- End plate of a storage shelf for heavy pallets. It joins the shelf's end to the posts beside it. Needed: 450 a year.
- Datum: z = 0 on the shelf's top, x = 0 on the rear post's axis, x forward.
- The shelf is a folded sheet from x = −20 to +313, with a lip 60 deep at front and rear.
- Rear post: M8 threads at x = 0, z = −45 and −125. Front post: one M8 thread at x = 250, z = −45. Both posts are 50 wide.
- The next shelf down is 437 lower, and pallets must pass beneath.
- Load: 2.4 kN per plate, acting at x = 150.
- At one place in the cell there is no front post. There the plate carries 0.8 kN from the rear post alone.

The plate without a front post decides the shape. There 0.8 kN at 150 mm makes 120 Nm, which the two rear screws, 80 mm apart, take as 1.5 kN each, plus their share of the weight. So the plate is 150 mm high at the rear post. With both posts in use, the single front screw carries 0.6 × 2.4 = 1.4 kN.

Towards the front, where the only screw sits at −45, the lower edge rises to the lip's depth of 60 mm.

I laser-cut it from 6.35 mm S235. Bending stays near 11 MPa even under the full 2.4 kN, so thickness is not critical; this gauge gives the screws a firm seat and welds easily to the shelf. The outline stands 3 mm beyond the lips and 5 mm above the shelf, which leaves a ledge for the fillet weld. Corners are rounded to 3 mm.

The holes are 9 mm for M8. The plate is flat and symmetrical through its thickness, so one piece serves left and right ends.

The part in build123d (millimetres):

```python
"""Shelf bracket. z = 0 is the shelf's top, as in the brief, but the rear post's axis is at x = -925; y = 0 is the middle of the plate's thickness."""

from build123d import *

RIGHT = (1, 0, 0)
BACK = (0, 1, 0)
CENTRE = [(0, 0)]


def grid(us, vs):
    return [(u, v) for u in us for v in vs]


T6 = 6.35
CLEAR = {3: 3.4, 4: 4.5, 5: 5.5, 6: 6.6, 8: 9, 10: 11, 12: 13.5}  # ISO 273 medium
WALL_L = -990
WALL_D = 40
POST = 50
FRONT_POST_X = -675
SHELF_POST_X = WALL_L + WALL_D + POST / 2
SHELF_X = (-945, -612)
SHELF_LIP = 60
SHELF_SCREWS = (-45, -125)
SHELF_HOLES = [*grid([SHELF_POST_X], SHELF_SCREWS), (FRONT_POST_X, SHELF_SCREWS[0])]
CUT = Mode.SUBTRACT
HANG = (Align.CENTER, Align.CENTER, Align.MAX)


def spots(way, level, points=CENTRE):
    """Places on a face that looks that way at that level; the points give the other two coordinates in the order x, y, z."""
    k = [abs(v) for v in way].index(1)
    return [Plane((*p[:k], level, *p[k:]), x_dir=RIGHT if k else BACK, z_dir=way).location for p in points]


def across(y):
    """The upright plane at y, drawn in x and z; it looks toward -y."""
    return Plane.XZ.offset(-y)


def prism(plane, points, height, radius=0, mode=Mode.ADD):
    with BuildSketch(plane) as sketch:
        Polygon(*points, align=None)
        if radius:
            fillet(sketch.vertices(), radius)
    extrude(sketch.sketch, height, dir=plane.z_dir, mode=mode)


def holes(where, d, depth):
    with Locations(*where):
        Cylinder(d / 2, depth, align=HANG, mode=CUT)


back, front = SHELF_X
with BuildPart() as part:
    prism(across(T6 / 2), [(back - 3, 5), (back - 3, -145), (back + 45, -145), (front + 3, -SHELF_LIP), (front + 3, 5)], T6, 3)
    holes(spots(BACK, T6 / 2, SHELF_HOLES), CLEAR[8], T6)

result = part.part
```
